A robotic mower cuts with small swinging blades, three to each spinning carrier. Design that carrier. Heights are from the underside of the blades, upward.

- Motor hub above it: a flat 42 mm flange facing down at 12 mm, with a 13.8 mm spigot that reaches down to 9 mm. Three M4 x 8 screws on a 30 mm circle come from below. A screw in the hub's centre hangs down to 5.8 mm.
- Blades: 35 x 18 x 0.7 mm, with the pivot hole 9 mm from the inner end. Each swings on an M4 shoulder screw fitted from below, whose shoulder seats at 1.2 mm. The pivots lie on a 128 mm circle, evenly spaced.
- The blades are changed several times, so the threads must last.
- 2,800 rpm, 0.4 N·m peak; each blade pulls outward with about 20 N.
- The motor's underside is at 18 mm.
- Wet grass, and stones now and then. 40,000 a year.

The hub's flange is at 12 mm and the blades' seats are at 1.2 mm, so the carrier is a dish. Its raised middle also keeps the screw heads out of the blades' plane.

I mould it in 30% glass-filled nylon, which is tough against stones and light to spin up and brake. The wall is about 3 mm, and 2 mm at the rim, so it cools evenly. A 14 mm bore centres it on the spigot.

The outer edge is at 73 mm radius. That is where the short end of a blade comes to when it folds right back (64 + 9 mm), so a folded blade lies under the disc, but for 0.6 mm at its corners. The rim turns up to 6 mm, which stiffens it.

Plastic threads wouldn't last through blade changes, so each pivot has a 10.5 mm boss with a 5 mm hole for a metal M4 insert, 6 mm long. The holes are closed at the top, under 1.6 mm of plastic, and the bosses end at 10.4 mm, well below the motor.

The model, in build123d:

```python
"""Disc."""

import math
from build123d import *

def tan(angle):
    return math.tan(math.radians(angle))


def polar(radius, angle, centre=(0, 0)):
    return (centre[0] + radius * math.cos(math.radians(angle)), centre[1] + radius * math.sin(math.radians(angle)))


def ring(radius, count, first=0, centre=(0, 0)):
    return [polar(radius, first + 360 * k / count, centre) for k in range(count)]


DISC_R = 73
BLADE_PIVOTS = ring(64, 3)
HUB_SCREWS = ring(15, 3, 60)
CUT = Mode.SUBTRACT


def outline(points, z=0, r=0, inset=0):
    """A closed wire at height z through corners (x, y) or (x, y, radius), moved inward by inset."""
    if sum(a[0] * b[1] - b[0] * a[1] for a, b in zip(points, [*points[1:], points[0]])) < 0:
        points = points[::-1]
    corners = []
    for before, p, after in zip([points[-1], *points], points, [*points[1:], points[0]]):
        at = Vector(p[0], p[1], z)
        u, v = at - Vector(*before[:2], z), Vector(*after[:2], z) - at
        room = 0.48 * min(u.length, v.length)
        u, v = u.normalized(), v.normalized()
        turn = math.atan2(u.cross(v).Z, u.dot(v))
        inward = Vector(0, 0, 1).cross(u + v).normalized()
        at += inward * (inset / math.cos(turn / 2))
        radius, half = (p[2] if len(p) > 2 else r), abs(math.tan(turn / 2))
        if radius and half > 1e-3:
            radius = max(min(radius, room / half) - inset * math.copysign(1, turn), 0.3)
            corners.append((at - u * radius * half, at + inward * math.copysign(radius / math.cos(turn / 2) - radius, turn), at + v * radius * half))
        else:
            corners.append((at,))
    edges = []
    for corner, following in zip(corners, corners[1:] + corners[:1]):
        edges += [Edge.make_three_point_arc(*corner)] if len(corner) > 1 else []
        edges.append(Edge.make_line(corner[-1], following[0]))
    return Wire(edges)


def stepped(points, levels, r=0):
    """A solid through one outline at several (height, inset)."""
    return Solid.make_loft([outline(points, z, r, inset) for z, inset in levels], ruled=True)


def drafted(points, z0, z1, r=0, draft=1, inset=0):
    """An outline at z0, drawn to z1 and narrowing on the way by the draft."""
    if not draft:
        return Solid.extrude(Face(outline(points, z0, r, inset)), (0, 0, z1 - z0))
    return stepped(points, [(z0, inset), (z1, inset + abs(z1 - z0) * tan(draft))], r)


def turned(profile):
    """A solid of revolution about z from corners (radius, z) or (radius, z, corner radius)."""
    return Solid.revolve(Plane.XZ * Face(outline(profile)), 360, Axis.Z)


def post(d, z0, z1, draft=0.5):
    """A round of diameter d at z0 that narrows toward z1 by the draft."""
    return turned([(0, z0), (d / 2, z0), (d / 2 - abs(z1 - z0) * tan(draft), z1), (0, z1)])


def rod(d, a, b):
    a, b = Vector(*a), Vector(*b)
    return Solid.make_cylinder(d / 2, (b - a).length, Plane(a, z_dir=b - a))


def across(points, x0, x1, r=0, draft=0):
    """An outline of (y, z) drawn along x."""
    return Plane.YZ * drafted(points, x0, x1, r, draft)


def along(points, y0, y1, r=0, draft=0):
    """An outline of (x, z) drawn along y."""
    return Plane.XZ * drafted(points, -y0, -y1, r, draft)


def feature(build):
    """Lets a function that builds a solid stand in a BuildPart like Box or Cylinder."""
    class Feature(BasePartObject):
        def __init__(self, *sizes, mode=Mode.ADD, **words):
            super().__init__(build(*sizes, **words), mode=mode)
    return Feature


Drafted, Stepped, Turned, Post, Rod, Across, Along = map(feature, (drafted, stepped, turned, post, rod, across, along))

with BuildPart() as disc:
    Turned([(7, 9), (26, 9, 6), (50, 1.2, 10), (DISC_R - 1, 1.2), (DISC_R, 4.5), (DISC_R, 6), (DISC_R - 1.8, 6), (DISC_R - 2.6, 4), (50.6, 4, 8), (26.6, 12, 8), (7, 12)])
    with Locations(*BLADE_PIVOTS):
        Post(10.5, 10.4, 3, -1)
        Post(5, 0, 8.8, 0, mode=CUT)
    with Locations(*HUB_SCREWS):
        Post(4.5, 8, 13, 0, mode=CUT)

result = disc.part
```
